- Keeps a seat belt buckle's latch down until the release button draws this piece back.
- Datum: its own front edge when locked, and the buckle's middle line.
- Frame walls: 2 mm thick, inner faces 13.25 mm from the middle. Slots 2.4 mm high guide the piece for its 10 mm of travel.
- Latch: two sprung-up ears, from 9.25 to 13 mm off the middle. Their tips stand 2.6 mm behind the datum and 0.2 mm below the piece. On closing, it must press the sloping ears down.
- Button: pushes on the front edge, from 15.6 to 17.9 mm off the middle on both sides.
- Return spring: on the middle line, 4.5 mm inside, pushing forward with 3 to 9 N.
- Load: about 700 N upward, shared by the ears. That is at 1.4 kN of belt pull; beyond it the frame's floor takes over.
- The covers are 20.4 mm from the middle.
- Greased, some dust. 50,000 a year.

A plain flat bar across both walls does this. It is 2 mm thick in the 2.4 mm slots, so it slides freely even with some dirt.

The ears push up close beside the walls, which keeps the bending small. Each gives 350 N on a lever of about 3.1 mm: 1,090 / (6.3 x 2² / 6) = 260 MPa in a width of 6.3 mm. Hardened C45 stands several times that. I want the margin, because the load at the full rated pull still has to be tested. Hardness also saves the edge that rubs down the ears at every latching.

It is 39.8 mm long, so it passes the button's arms by 2 mm and stays 0.5 mm clear of each cover. A tang, 3.4 mm wide and 3.5 mm long, stands out at the rear and keeps the spring centred.

One blanking stroke cuts the whole outline. The corners are rounded, and there are no holes or bends.

The model, in FreeCAD:

```python
"""Locking bar."""

import FreeCAD as App
import Part
from FreeCAD import Vector

LOCK_W = 6.3
LOCK_T = 2
LOCK_Y = 19.9
TANG_L = 3.5
TANG_Y = 1.7

bar = Part.makeBox(
    LOCK_W, 2 * LOCK_Y, LOCK_T, Vector(-LOCK_W, -LOCK_Y, -LOCK_T / 2)
)
tang = Part.makeBox(
    LOCK_W + TANG_L,
    2 * TANG_Y,
    LOCK_T,
    Vector(-(LOCK_W + TANG_L), -TANG_Y, -LOCK_T / 2),
)
result = bar.fuse(tang).removeSplitter()


def upright_edges(shape):
    # only the upright edges have their middle at z = 0
    return [e for e in shape.Edges if abs(e.CenterOfMass.z) < 0.1]


# inner corners between bar and tang
inner = [
    e
    for e in upright_edges(result)
    if abs(e.CenterOfMass.x + LOCK_W) < 0.1
    and abs(e.CenterOfMass.y) < TANG_Y + 0.1
]
result = result.makeFillet(0.5, inner)

# outer corners at the tang tip and the bar ends
outer = [
    e
    for e in upright_edges(result)
    if e.CenterOfMass.x < -(LOCK_W + TANG_L) + 0.1
    or abs(e.CenterOfMass.y) > LOCK_Y - 0.1
]
result = result.makeFillet(1, outer)

Part.show(result)
```
